Design the lower side member of a welded machine cabinet that weighs about 400 kg and is rolled on four castors.

- It lies on two 10 mm corner plates and is welded to them. From the rail's middle, each plate starts at 290 mm and runs outward past 440 mm.
- The front and rear cross rails stand 926 mm apart, inside to inside.
- When the cabinet rolls, each castor pushes its plate up with 1,000 N, about 150 mm inward from the corner post. The rail must keep the plate from tilting.
- While the side panel's screws are out, the panel (6 kg) stands on the rail on two small feet. They reach inward from 1.5 to 25.5 mm behind the cabinet's side face. The corner plate's edge is 12 mm behind that face.
- Two per cabinet, 240 a year, indoors.

The castor's push is the case that counts: 1,000 N × 0.15 m = 150 N m, if this rail takes all of it. A 40 × 40 × 2 mm square tube has a section modulus of 3.47 cm³, so it sees 43 MPa, well within S235. Nothing is threaded into it, so 2 mm of wall is enough.

Sawn to 880 mm, the tube lies on each plate for 150 mm, which leaves room for long welds. It ends 23 mm short of both cross rails, so a torch gets in. With its outer face flush with the plates' edge, the panel's feet find 9.5 mm of flat top to stand on. It has no holes and is the same on both sides of the cabinet.

The model, in build123d:

```python
"""Bottom side rail, drawn along z from its middle; in the cabinet it lies level, from front to rear."""

from functools import cache
from build123d import *

HALF_D = 515
RAIL = 40
RAIL_SHORT = 75
CUT = Mode.SUBTRACT


def outline(points, plane=Plane.XY):
    """A sketch through points; a third number rounds that corner."""
    with BuildSketch(plane) as sketch:
        Polygon(*[p[:2] for p in points], align=None)
        for x, y, radius in [p for p in points if len(p) == 3]:
            fillet(sketch.vertices().sort_by_distance((x, y, 0))[0], radius)
    return sketch.sketch


def oblong(width, length, radius=0, x=0, y=0):
    return [(x + i * width / 2, y + j * length / 2, radius)[:3 if radius else 2] for i, j in ((-1, -1), (1, -1), (1, 1), (-1, 1))]


def slab(points, low, high, plane=Plane.XY, mode=Mode.ADD, taper=0):
    extrude(outline(points, plane.offset(low)), amount=high - low, taper=taper, mode=mode)


def tube(width, depth, wall, length):
    slab(oblong(width, depth, 2 * wall), -length / 2, length / 2)
    slab(oblong(width - 2 * wall, depth - 2 * wall, wall), -length / 2, length / 2, mode=CUT)


@cache
def make_bottom_side_rail():
    with BuildPart() as rail:
        tube(RAIL, RAIL, 2, 2 * (HALF_D - RAIL_SHORT))
    return rail.part


result = make_bottom_side_rail()
```
